The hand of a forearm prosthesis turns on a hollow spigot, pulled against its friction ring by a disc spring. Design the piece that holds that spring on the spigot. Datum: the spigot's end face and axis.

- Spigot: 15.96 mm outside, 8.6 mm bore, four M2 threads 6.5 mm deep on a 12.4 mm circle, at 45° to the palm's middle line.
- Spring seat: a shim ring, 16 × 22 mm, lies round the spigot, level with its end, and needs support over its full width.
- Pull: 370 N always; about 690 N when the palm is pushed with 200 N.
- A plastic cable liner, 8.5 mm outside, passes through and ends 3.6 mm behind the datum. It must stand proud of this part.
- Leads sweep close behind as the wrist turns, so nothing may stick out there.
- Yearly need: 150.

The part is a plain ring, turned from 6061 and drilled in a jig. It is 22 mm across, like the shim it supports, and bored 8.6 mm like the spigot. It seats metal to metal on the spigot's end, so tightening the screws can't change the spring's squeeze.

If four M2 screws share 690 N evenly, that is 173 N each, or 83 MPa on a stress area of 2.07 mm². Their heads are countersunk and lie 0.2 mm under the rear face, clear of the moving leads.

A thickness of 3 mm takes the countersinks and leaves the liner 0.6 mm proud, so leads touch plastic first. The spigot's wall is narrow, and the countersinks therefore just run into the bore's 0.3 mm chamfer. The outer edge has the same chamfer.

The part in FreeCAD (millimetres):

```python
"""Wrist retainer. It turns in front of the leads, so its screws lie under its face."""

import math
import FreeCAD as App
import Part
from FreeCAD import Vector

LEAD_IN = 0.3
CLEAR = {1.6: 1.8, 2: 2.2, 3: 3.2}  # clearance holes: medium series for M1.6, fine for M2 and M3
SUNK_HEAD = {1.6: 3, 2: 3.8, 3: 5.5}  # ISO 7046
CABLE_BORE = 8.6
RETAINER_D, RETAINER_T, RETAINER_PCD, RETAINER_ANGLES = 22, 3, 12.4, (45, 135, 225, 315)
HEAD_SUNK = 0.2


def polar(r, angle):
    return r * math.cos(math.radians(angle)), r * math.sin(math.radians(angle))


def sunk_hole(at, d, depth):
    """A clearance hole, countersunk for a flush head at the height of the point at."""
    r, hole = SUNK_HEAD[d] / 2, CLEAR[d] / 2
    sink = r - hole
    shank = Part.makeCylinder(hole, depth - sink, at - Vector(0, 0, depth))
    head = Part.makeCone(hole, r + LEAD_IN, sink + LEAD_IN, at - Vector(0, 0, sink))
    return shank.fuse(head)


retainer = Part.makeCylinder(RETAINER_D / 2, RETAINER_T)
retainer = retainer.cut(Part.makeCylinder(CABLE_BORE / 2, RETAINER_T + 2, Vector(0, 0, -1)))
top_edges = [e for e in retainer.Edges if abs(e.CenterOfMass.z - RETAINER_T) < 1e-6]
retainer = retainer.makeChamfer(LEAD_IN, top_edges)
for a in RETAINER_ANGLES:
    at = Vector(*polar(RETAINER_PCD / 2, a), RETAINER_T - HEAD_SUNK)
    retainer = retainer.cut(sunk_hole(at, 2, RETAINER_T))

result = retainer
Part.show(result)
```
